- Outer half of a greased gear arm that drives a sewer robot's wheel.
- Datum: input shaft axis and the joint plane; x runs toward the wheel, z outward.
- Gears, all reaching z = 2: tip diameters 39, 60 and 75 at x = 0, 46.5 and 111. The middle gear's hub reaches z = 2.4 and needs a thrust face.
- Its 8 mm pin reaches z = 6.9 and pushes with 300 N.
- Two bearing caps sit on the outer face at x = 0 and 111: spigot 38 mm, 6 long; flange 56; six M3 on a 47.5 circle. The wheel's cap brings up to 1.2 kN square to its axis when the robot is hauled back by its tether.
- Inner half: sealing cord in a groove 1.1 to 3.1 mm outside the gear space, which clears the tips by 0.5; 4 mm dowels at x = 92, y = ±40.5, standing 4 high; M3 threads at (17.5, ±26.2), (65, ±34), and on a 45 mm radius round the wheel axis at 0 and ±65 degrees.
- Under 10 m of water. 480 a year.

The case must hold two bearing caps and a pin in line, so I mill it from 6061-T6 plate. A casting would need the same seats machined and a pattern besides.

It is 9 mm thick and pear-shaped: 29 mm radius at the input, 49.5 mm at the wheel, just enough for gears, cord and screws. The gear space is only 2.5 mm deep, which gives the gears 0.5 mm and the middle hub 0.1 mm.

Two 38 mm bores go right through for the caps. The pin's blind seat ends 1.7 mm below the outer face, so it can't leak. Round it a ring-shaped pocket takes out weight and leaves a 3 mm web; the boss inside it is the thrust face.

The joint face stays flat to press the cord. A hole and a slot fit the dowels. Seven screw heads are sunk 3.5 mm. The cap threads are drilled 5.6 mm deep, less than the 6.5 mm of metal over the gears. These holes and the pin's seat must get flat bottoms, as drawn: a 118 degree drill point would leave only 0.15 mm over the gears, and would break through above the pin.

The model, in build123d:

```python
"""Outer case."""

import functools
import math
from build123d import *

ARM_MODULE, INPUT_TEETH, ARM_IDLER_TEETH, WHEEL_TEETH = 1.5, 24, 38, 48
ARM_IDLER_AT = ARM_MODULE * (INPUT_TEETH + ARM_IDLER_TEETH) / 2
ARM_LENGTH = ARM_IDLER_AT + ARM_MODULE * (ARM_IDLER_TEETH + WHEEL_TEETH) / 2
PITCH = {1.6: 0.35, 2: 0.4, 2.5: 0.45, 3: 0.5, 4: 0.7, 5: 0.8, 6: 1, 8: 1.25}
CLEAR = {1.6: 2, 2: 2.4, 3: 3.4, 4: 4.5, 5: 5.5}
CAP_HEAD = {1.6: (3, 1.5), 2: (3.8, 1.5), 3: (5.5, 2.5), 4: (7, 3), 5: (8.5, 4), 8: (13, 6)}  # ISO 4762: head, key
EDGE = 0.4  # lead-in of seats
CASE_SPLIT = 93
CASE_END = 102
TOP_R, FLANK_R, END_R = 29, 26, 49.5
LUG_W = 15
LUG_OUT = 37
ROOM_TO = 95.5
ROOM_PLAY = 0.5
ROOM_NECK_R = 8
ARM_PIN = (8, 18)
ARM_PIN_AT = 81.9
CASE_WEB = 3
CASE_POCKETS = {"idler": (8.5, 19.5), "wheel": (15.5, 30)}
CASE_SCREW_R = 45
CASE_SCREWS = [(u, s * v) for u, v in ((17.5, 26.2), (65, 34)) for s in (1, -1)] + [
    (ARM_LENGTH + CASE_SCREW_R * math.cos(math.radians(a)), CASE_SCREW_R * math.sin(math.radians(a))) for a in (-65, 0, 65)]
CASE_DOWELS = [(92, s * 40.5) for s in (1, -1)]
CAP_SPIGOT = 38
CAP_CIRCLE = 47.5
CAP_SCREWS = 6
Z = Vector(0, 0, 1)
ON_FLOOR = (Align.CENTER, Align.CENTER, Align.MIN)


def polar(r, angle):
    return r * math.cos(math.radians(angle)), r * math.sin(math.radians(angle))


def circle_of(d, count, start=0, z=0, x=0):
    return [(x + u, v, z) for u, v in (polar(d / 2, start + 360 * k / count) for k in range(count))]


def holes(points, way, d, depth):
    with Locations(*[Plane(p, z_dir=way) for p in points]):
        Cylinder(d / 2, depth, align=ON_FLOOR, mode=Mode.SUBTRACT)


def tapped(points, way, d, grip):
    """Blind threads for screws that go in by grip: 1.5 pitches of spare thread, and as much of drilled hole beyond."""
    spare = round(1.5 * PITCH[d] + 0.06, 1)
    holes(points, way, d, grip + spare)
    holes(points, way, d - PITCH[d], grip + 2 * spare)


def counterbored(points, way, d, depth, seat, wide=0.5):
    holes(points, way, CLEAR[d], depth)
    holes(points, way, round(2 * (CAP_HEAD[d][0] + wide)) / 2, seat)


def seats(points, way, d, depth):
    """Bores with a lead-in."""
    holes(points, way, d, depth)
    with Locations(*[Plane(p, z_dir=way) for p in points]):
        Cone(d / 2 + EDGE, d / 2, EDGE, align=ON_FLOOR, mode=Mode.SUBTRACT)


def dowel_seats(hole, other, d, depth):
    """In a face that looks down: a hole for one dowel, and for the other a slot that points at it."""
    holes([hole], Z, d, depth)
    with BuildSketch(Plane(other, x_dir=Vector(other) - Vector(hole), z_dir=Z)) as sketch:
        SlotCenterToCenter(0.6, d)
    extrude(sketch.sketch, depth - 0.3, mode=Mode.SUBTRACT)


def tip_d(module, teeth):
    return module * (teeth + 2)


def case_outline(lugs):
    lean = math.degrees(math.acos((FLANK_R - END_R) / ARM_LENGTH))
    (a, b), (c, d) = polar(FLANK_R, lean), polar(END_R, lean)
    with BuildSketch() as sketch:
        Circle(TOP_R)
        with Locations((ARM_LENGTH, 0)):
            Circle(END_R)
        Polygon((a, -b), (ARM_LENGTH + c, -d), (ARM_LENGTH + c, d), (a, b), align=None)
        if lugs:
            RectangleRounded(LUG_W, 2 * LUG_OUT, 1.5)
        fillet([v for v in sketch.vertices() if abs(v.X) < TOP_R and 1 < abs(v.Y) < TOP_R], 4.2)
    return sketch.sketch


@functools.cache
def gear_room(wider=0):
    """Round the three gears"""
    with BuildSketch() as sketch:
        for x, teeth in ((0, INPUT_TEETH), (ARM_IDLER_AT, ARM_IDLER_TEETH), (ARM_LENGTH, WHEEL_TEETH)):
            with Locations((x, 0)):
                Circle(tip_d(ARM_MODULE, teeth) / 2 + ROOM_PLAY + wider)
        fillet([v for v in sketch.vertices() if abs(v.Y) > 1], ROOM_NECK_R - wider)
    return sketch.sketch


@functools.cache
def make_outer_case():
    thick, floor = CASE_END - CASE_SPLIT, ROOM_TO - CASE_SPLIT
    with BuildPart() as case:
        extrude(case_outline(lugs=False), thick)
        extrude(gear_room(), floor, mode=Mode.SUBTRACT)
        seats([(x, 0, thick) for x in (0, ARM_LENGTH)], -Z, CAP_SPIGOT, thick)
        with BuildSketch(Plane((ARM_IDLER_AT, 0, floor))) as pocket:
            Circle(CASE_POCKETS["idler"][1])
            Circle(CASE_POCKETS["idler"][0], mode=Mode.SUBTRACT)
        extrude(pocket.sketch, thick - CASE_WEB - floor, mode=Mode.SUBTRACT)
        seats([(ARM_IDLER_AT, 0, floor)], Z, ARM_PIN[0], ARM_PIN_AT + ARM_PIN[1] + 0.4 - ROOM_TO)
        counterbored([(u, v, thick) for u, v in CASE_SCREWS], -Z, 3, thick, 3.5)
        dowel_seats(*[(u, v, 0) for u, v in CASE_DOWELS], 4, 5)
        tapped([p for x in (0, ARM_LENGTH) for p in circle_of(CAP_CIRCLE, CAP_SCREWS, z=thick, x=x)], -Z, 3, 4)
    return case.part


result = make_outer_case()
```
